Background: a soft drive lies along the back of a digit, on a neoprene strip. It lifts off when it is pressurised and has to be held down at several places.

- The drive's back is a half-circle of 11 mm radius about a centre on the datum plane.
- The strip is 21.8 mm wide, with its underside 4.7 mm below the datum. The part is fixed to the strip.
- The drive tries to lift with up to 9 N: 0.16 N m at 4 bar over two holding points that are 18 mm apart on the shortest digit.
- The drive slides up to 20 mm lengthwise under it, and is pulled out to be changed.
- Under the strip lies the finger, so whatever reaches there must stay flat.
- 300 a year.

Woven elastic, 1 mm thick, holds the drive and still lets it swell and slide. The piece is a flat band, 10 mm wide and about 55 mm long. It is laser-cut, which also seals the edge against fraying, and then set to its curve.

Over the back it has an inner radius of 10.9 mm, 0.1 mm less than the drive, so it grips lightly. The straight sides pass the strip's edges. Each end then folds under the strip on a 1.5 mm radius and leaves a 4 mm foot for the stitches. The feet are drawn 0.5 mm into the soft strip, and half their thickness disappears from the finger's side.

With two sides carrying, 9 N gives 9 / (2 × 10 × 1) = 0.45 MPa.

The part in CadQuery (millimetres):

```python
"""Loop, drawn upside down: the feet are on top and the back points to -z. The origin is at the inner end of one foot, in the middle of its thickness, and y runs along the digit.
The brief's datum plane lies at z = -4.7, and the centre of the half-circle at x = -5.9 on it."""

import cadquery as cq

BODY_W = 20
BODY_H = BODY_W / 2
SKIN = 1  # the drive's soft outer layer
OUTER_R = BODY_H + SKIN
CLOTH_T, STRIP_T = 1, 2.5
WRAP_T = 0.7
TAPE_T = 0.5
GRIP = 0.1  # the elastic is drawn this much into the actuator
TAPE_Z = -(SKIN + WRAP_T + TAPE_T / 2)
STRIP_Z = TAPE_Z - (TAPE_T + STRIP_T) / 2
FOLD_R, FOOT_L, FOOT_SINK = 1.5, 4, 0.5  # the stitches draw a loop's feet into the strip's foam
LOOP_W = 10

LOOP_R = OUTER_R - GRIP
half = CLOTH_T / 2
leg = STRIP_T / 2 + CLOTH_T / 2 - STRIP_Z - FOLD_R - FOOT_SINK
fold_outer, fold_inner = FOLD_R + half, FOLD_R - half

# From one foot under the strip, over the actuator, to the other.
result = (
    cq.Workplane("XZ")
    .moveTo(0, half)
    .hLine(FOOT_L)
    .tangentArcPoint((fold_outer, -fold_outer))
    .vLine(-leg)
    .tangentArcPoint((-2 * (LOOP_R + CLOTH_T), 0))
    .vLine(leg)
    .tangentArcPoint((fold_outer, fold_outer))
    .hLine(FOOT_L)
    .vLine(-CLOTH_T)
    .hLine(-FOOT_L)
    .tangentArcPoint((-fold_inner, -fold_inner))
    .vLine(-leg)
    .tangentArcPoint((2 * LOOP_R, 0))
    .vLine(leg)
    .tangentArcPoint((-fold_inner, fold_inner))
    .hLine(-FOOT_L)
    .close()
    .extrude(LOOP_W / 2, both=True)
)
```
